We need the cross-piece at the rear top of a bench chiller's cabinet. It carries two hose fittings and steadies the insulated tank. Datum: cabinet centre, at the face the fittings stand on; x points forward.

- Fittings at x -104, y ±46: shoulder 24 mm across. Below it a 21 mm spigot with two flats 16.5 apart, parallel to x and 1.3 deep, then an M16 thread with a thin nut. The flats must stop them turning.
- Tank jacket: radius 106 about x 5, hollowed to radius 17.5 round each fitting.
- Cabinet walls, inner faces: y ±116.5 and x -199, corner radius 21.
- M4 studs from the side walls: x -168, 12.5 down. M4 screws to be received: x -124.5, 12.5 down, from both sides; y ±70, 25 down, from the rear.
- Cover: a 24.6 mm hole round each fitting's shoulder, 15 to 18 above the datum.

A caught hose pulls 100 N sideways, 91 above the datum. Dew is possible. 2,000 a year.

The hose pull puts about 9 N m on one fitting, so its seat must be steel held on three sides. I use 2.5 mm galvanised sheet, laser-cut and folded. It is thicker than the 1.3 mm flats, so the nut clamps the sheet and not the end of the flats.

A 1.5 mm sheet would also be thicker than the flats, but it is too thin for the hose pull. At the edge of the 24 mm shoulder it would be bent by 9100/(2π × 12), about 121 N mm per mm of width. That is 6 × 121/1.5², about 320 MPa, and more because the front edge is free. Such sheet yields at some 250 MPa, so a caught hose would leave the fitting leaning; the cover's hole, 0.3 mm clear, catches it only after about 1°. At 2.5 mm the 320 MPa comes down to 6 × 121/2.5², about 116. Even if the free front edge doubled that, to 232, the sheet would not yield.

The keyed holes are 21.3 mm with flats 16.8 apart, 0.15 mm clear all round. The front edge is cut to the jacket's radius and so cradles the tank. Round each fitting a land of 17.5 mm radius runs into the jacket's hollow. Without it, less than 2 mm of metal would remain between hole and cradle.

The side flanges reach 20 mm below the sheet. The rear one reaches 30 mm, because its screws sit lower. All stop short of the round corners, so no corner needs closing. Holes of 5.4 mm take pressed-in M4 nuts, and holes of 4.8 mm pass the studs.

The part in CadQuery (millimetres):

```python
"""Rail. The rear rail carries both sockets and cradles the tank's jacket.
The origin is 1.5 below the brief's datum and 1 above the sheet's underside. RAIL_Z and the screws' Z are heights from the floor."""

import cadquery as cq

LENGTH, WIDTH, CORNER = 400, 235, 22
SKIN = 1
PLATE = 2.5  # stands the pull of a caught hose
HALF_L, HALF_W = LENGTH / 2, WIDTH / 2
RAIL_Z = 509.5  # underside of the tray
FLANGE = 20
RAIL_FLANGE = 30
RAIL_X = 80
END_SCREW_Y, HIGH_SCREW_Z = 70, 487
STUD_X = 168
LOBE_X = 124.5
LOBE_SCREW_Z = 499.5
NOZZLE_X = -104
NOZZLE_Y = 46
SOCKET_D = 24
FLATS_D = 21
FLATS_W = 16.5
PORTS = [(NOZZLE_X, -NOZZLE_Y), (NOZZLE_X, NOZZLE_Y)]
PORT_R = 17.5
TANK_X = 5
TANK_R = 85
TANK_T = 1
JACKET = 20
JACKET_R = TANK_R + TANK_T + JACKET


def folded(plane, half, end, reach):
    """A sheet bent down at both sides. The inside radius is one thickness."""
    inner = half - PLATE
    flat = inner - PLATE
    return (
        cq.Workplane(plane)
        .workplane(offset=-reach)
        .moveTo(-half, end)
        .lineTo(-half, -PLATE)
        .tangentArcPoint((-flat, PLATE), relative=False)
        .lineTo(flat, PLATE)
        .tangentArcPoint((half, -PLATE), relative=False)
        .lineTo(half, end)
        .lineTo(inner, end)
        .lineTo(inner, -PLATE)
        .tangentArcPoint((flat, 0), relative=False)
        .lineTo(-flat, 0)
        .tangentArcPoint((-inner, -PLATE), relative=False)
        .lineTo(-inner, end)
        .close()
        .extrude(2 * reach)
    )


def tray(side, rear):
    """A floor that fills the cabinet, with flanges that end at these heights"""
    x, y = HALF_L - SKIN, HALF_W - SKIN
    return (
        cq.Workplane("XY")
        .rect(2 * x - 4 * PLATE, 2 * y - 4 * PLATE)
        .extrude(PLATE)
        .edges("|Z").fillet(CORNER - 6)
        .union(folded("YZ", y, side, HALF_L - CORNER - 2))
        .union(folded("XZ", x, rear, HALF_W - CORNER - 2))
    )


def flats_outline(play=0):
    return (
        cq.Workplane("XY").pushPoints(PORTS).circle(FLATS_D / 2 + play).extrude(PLATE)
        .intersect(cq.Workplane("XY").pushPoints(PORTS).rect(SOCKET_D, FLATS_W + 2 * play).extrude(PLATE))
    )


front = cq.Workplane("XY", origin=(-RAIL_X, 0, 0)).box(
    LENGTH, 2 * WIDTH, 4 * RAIL_FLANGE, centered=(False, True, True))
jacket = (
    cq.Workplane("XY").center(TANK_X, 0).circle(JACKET_R).extrude(PLATE)
    .cut(cq.Workplane("XY").pushPoints(PORTS).circle(PORT_R).extrude(PLATE))
)

# clinch nuts for the rear panel and the cover, then the side panels' studs
rear_nuts = (
    cq.Workplane("YZ", origin=(-HALF_L, 0, 0))
    .pushPoints([(k * END_SCREW_Y, HIGH_SCREW_Z - RAIL_Z) for k in (-1, 1)])
    .circle(5.4 / 2).extrude(12)
)
cover_nuts = (
    cq.Workplane("XZ").center(-LOBE_X, LOBE_SCREW_Z - RAIL_Z)
    .circle(5.4 / 2).extrude(HALF_W, both=True)
)
studs = (
    cq.Workplane("XZ").center(-STUD_X, LOBE_SCREW_Z - RAIL_Z)
    .circle(4.8 / 2).extrude(HALF_W, both=True)
)

rail = (
    tray(-FLANGE, -RAIL_FLANGE)
    .cut(front)
    .cut(jacket)
    .cut(flats_outline(0.15))
    .cut(rear_nuts)
    .cut(cover_nuts)
    .cut(studs)
    .translate((0, 0, 1.5 - PLATE))  # built up from its underside, then set with its top on the datum
)

result = rail
```
